Each driven wheel of a 25 kg indoor robot turns on a 12 mm axle that must be carried under the chassis and located sideways; ten of these supports are needed a year. The axle runs in two 6001 bearings (12 × 28 × 8) whose inner rings are pressed on against a 10 mm spacer, so their outer faces lie 26 mm apart, and the wheel's middle is 20 mm beyond the outer face with up to 125 N on it. The chassis underside lies 35.5 mm above the axle's centre and has two 5.5 mm holes, 17 mm to each side of the axle and midway between the outer bearing faces; the plate is 4.76 mm thick, and nothing may hang more than 30 mm below the axle.

The wheel overhangs, so the outer bearing carries 125 × 42 / 18 = 292 N and the inner one 167 N. Both are small for a 6001; what matters is a true seat and a fixed place along the axle.

I mill a block 50 wide and 26 thick from 6061 bar. A 28.01 mm seat enters from each face, 8.05 deep, and leaves a land with a 23 mm bore between them. The outer rings slide in, so no assembly force passes the balls. The land is 9.9 mm long against the 10 mm spacer; that 0.1 keeps the bearings from being clamped against each other, and the land still holds the axle sideways. It also means a set-up for each seat, so the two must be indicated to one axis.

Two M5 threads, 13 deep, take screws from above and end clear above the seats. The block ends 21 mm below the axle, which leaves 7 mm under the seat, and its lower corners are rounded to 12.

CAD program (CadQuery, mm):

```python
"""Bearing block. Hangs under the chassis; a bearing slides in on each side of a land. z runs outward along the axle, y up."""

import cadquery as cq

PITCH = {3: 0.5, 4: 0.7, 5: 0.8, 6: 1.0}
BEARING = {623: (3, 10, 4, 5.2), 688: (8, 16, 5, 10.6), 6001: (12, 28, 8, 17.1), 6005: (25, 47, 12, 32), 6804: (20, 32, 7, 23.8),
           6805: (25, 37, 7, 28.8)}  # bore, outside, width, inner ring
SLIP_SEAT = {number: size[1] + 0.01 for number, size in BEARING.items()}  # bores that the outer rings slide into, H7
LEAD_IN = 0.5
END_PLAY = 0.1
CHASSIS_Z = 98
WHEEL_D = 125
AXLE_Z = WHEEL_D / 2
BLOCK_W = 50
BLOCK_T = 26
BLOCK_UNDER = 21
BLOCK_WAY = 23
DRIVE_SCREW_X = 17


def half_section(*points):
    """The outline that a round piece is revolved from: (diameter, z)."""
    return cq.Workplane("XZ").polyline([(d / 2, z) for d, z in points]).close()


def blind_thread(d, depth):
    """What a tap and its drill take out below z = 0."""
    core, floor = d - PITCH[d], -depth - 2 * PITCH[d]
    return half_section(
        (0, 0), (d, 0), (d, -depth), (core, -depth), (core, floor), (0, floor - 0.3 * core)
    ).revolve(360, (0, 0), (0, 1))


SIDES = (1, -1)

seat, top, depth = SLIP_SEAT[6001], CHASSIS_Z - AXLE_Z, BEARING[6001][2] + END_PLAY / 2

bore = half_section(
    (0, 0), (seat + 2 * LEAD_IN, 0), (seat, LEAD_IN), (seat, depth), (BLOCK_WAY, depth), (BLOCK_WAY, BLOCK_T - depth),
    (seat, BLOCK_T - depth), (seat, BLOCK_T - LEAD_IN), (seat + 2 * LEAD_IN, BLOCK_T), (0, BLOCK_T)
).revolve(360, (0, 0), (0, 1))

block = (
    cq.Workplane("XY")
    .box(BLOCK_W, top + BLOCK_UNDER, BLOCK_T, centered=(True, False, False))
    .translate((0, -BLOCK_UNDER, 0))
    .edges("|Z and <Y")
    .fillet(12)
    .cut(bore)
)

screw_hole = blind_thread(5, 13).rotate((0, 0, 0), (1, 0, 0), -90)
for side in SIDES:
    block = block.cut(screw_hole.translate((side * DRIVE_SCREW_X, top, BLOCK_T / 2)))

result = block
```
